- The horizontal member over the doors on a cabinet's long side, part of a welded frame.
- Fits between corner posts 5,100 apart.
- Door openings end at its underside and cover panels start at its top, 40 higher. Its outer face is flush with both.
- Below, from the front end: door posts at 980, 1,780, 2,580, 3,380 and 4,180.
- Above: short posts at 1,780 and 3,380 tie it to the roof rail.
- An angle for door stays is welded to its underside, its upright leg 30 to 35 behind the outer face.
- It may be up to 50 deep.
- A person may pull sideways with 150 N at the top of any door post.
- 40 a year.

The pull matters most at the first door post, between the corner post and the first short post, a span of 1,780 mm. There 150 N gives 66 N·m.

A 40 x 40 x 3 hollow section has 4.8 cm³, so it sees 14 MPa and moves about 0.9 mm. That is stiff enough to keep the door gaps even.

The height is set by the opening and the panel. I make the depth 40 mm as well, because the stay angle's leg ends 35 mm in and needs flat wall above it; the tube's round corner starts just beyond.

It is plain S235 tube, sawn square at 5,100 mm. There are no holes, since everything that meets it is welded.

The model, in CadQuery:

```python
"""Side header."""

import cadquery as cq

LENGTH = 5300
POST_Y = 100
WALL = 3
HEADER_H = 40
HEADER_D = 40
SIDE_SPAN = LENGTH - 2 * POST_Y


def hollow(w, depth, wall, length):
    """A hollow section whose outer face lies on z = 0."""
    centre = cq.Workplane("XY", origin=(0, 0, -depth / 2))
    outer = centre.box(length, w, depth).edges("|X").fillet(1.5 * wall)
    inner = centre.box(length, w - 2 * wall, depth - 2 * wall).edges("|X").fillet(0.5 * wall)
    return outer.cut(inner)


result = hollow(HEADER_H, HEADER_D, WALL, SIDE_SPAN)
```
